On a toy quadcopter the propeller must come off with a screwdriver, but the rotor shaft is only a thin steel pin. This part joins the two, 400,000 times a year. Take the shaft's end as zero. The shaft is 1.7 mm across with a knurl 0.04 mm proud, and it comes out of a fixed turret at -8.1 mm, moving 0.2 mm up and down.

The propeller's socket starts at -6.0 mm and ends in a roof at +6.4 mm. It is 4.3 mm across at the mouth, narrows by 0.6 degrees a side, and has one flat 1.8 mm from the axis at the mouth, with the same lean. A 1.4 mm tapping screw comes through the roof and ends at +1.8 mm. The joint carries 7 mN m when the rotor is blocked and 0.47 N of lift.

The flat takes the torque and the screw only holds the propeller down, so the screw can be small and the thread isn't worked by every change of throttle. The outside follows the propeller's socket with 0.15 mm of play on the diameter, so it slides off by hand once the screw is out.

Acetal is tough enough to be pressed over a knurl and to hold a formed thread. The lower bore is 1.66 mm and grips the shaft over about 7 mm. Above it the hole drops to 1.1 mm, the pilot for the screw. That step lands on the shaft's end and sets the height when the sleeve is pressed on. In the mould two pins meet at the same step.

A collar of 5.3 mm at the foot gives room for the parting line and the gate, clear of the fitted faces. It stays 0.5 mm above the turret, or 0.3 mm at the lowest.

The part in OpenSCAD (millimetres):

```openscad
// Propeller sleeve, drawn upright. The shaft's end, the brief's zero, lies at z = 81.

$fn = 96;

PLAY = 0.2;  // gap between the collar and the propeller above it
GRIP = 0.04;
PILOT_D = 1.1;
STEM_D = 1.7;
SHAFT_TOP = 81;
SLEEVE_LOW = 73.4;
SLEEVE_TOP = 87.4;
SEAT_D = 4.3;
SEAT_FLAT = 1.8;
SEAT_PLAY = 0.15;
SEAT_DRAFT = 0.6;
HUB_LOW = 75;
CHAMFER = 0.3;
eps = 0.01;


// The tapered seat with one flat by which the sleeve drives the propeller.
module driving_seat(play) {
    root = HUB_LOW - PLAY - 0.1;
    slope = tan(SEAT_DRAFT);
    tip_r = (SEAT_D - 0.25 - play) / 2;
    root_r = tip_r + (SLEEVE_TOP - root) * slope;
    flat_x = SEAT_FLAT - play / 2;
    flat_tip = flat_x - (SLEEVE_TOP - HUB_LOW) * slope;
    flat_root = flat_x + (HUB_LOW - root + eps) * slope;

    // the chamfer's size is measured along the sloping sides
    chamfer_out = CHAMFER * sin(SEAT_DRAFT);
    chamfer_z = SLEEVE_TOP - CHAMFER * cos(SEAT_DRAFT);

    intersection() {
        rotate_extrude()
            polygon([
                [0, root],
                [root_r, root],
                [tip_r + chamfer_out, chamfer_z],
                [tip_r - CHAMFER, SLEEVE_TOP],
                [0, SLEEVE_TOP]
            ]);
        rotate([90, 0, 0])
            linear_extrude(height = 2 * SEAT_D, center = true)
                polygon([
                    [-SEAT_D, root - eps],
                    [flat_root, root - eps],
                    [flat_tip + chamfer_out, chamfer_z],
                    [flat_tip - CHAMFER, SLEEVE_TOP],
                    [flat_tip - CHAMFER, SLEEVE_TOP + eps],
                    [-SEAT_D, SLEEVE_TOP + eps]
                ]);
    }
}


// The stepped bore for the shaft and its pilot, chamfered at the mouth.
module bore() {
    stem_r = (STEM_D - GRIP) / 2;
    rotate_extrude()
        polygon([
            [0, SLEEVE_LOW - eps],
            [stem_r + CHAMFER + eps, SLEEVE_LOW - eps],
            [stem_r, SLEEVE_LOW + CHAMFER],
            [stem_r, SHAFT_TOP],
            [PILOT_D / 2, SHAFT_TOP],
            [PILOT_D / 2, SLEEVE_TOP + eps],
            [0, SLEEVE_TOP + eps]
        ]);
}


module sleeve() {
    difference() {
        union() {
            driving_seat(SEAT_PLAY);
            translate([0, 0, SLEEVE_LOW])
                cylinder(d = SEAT_D + 1, h = HUB_LOW - PLAY - SLEEVE_LOW);
        }
        bore();
    }
}

sleeve();
```
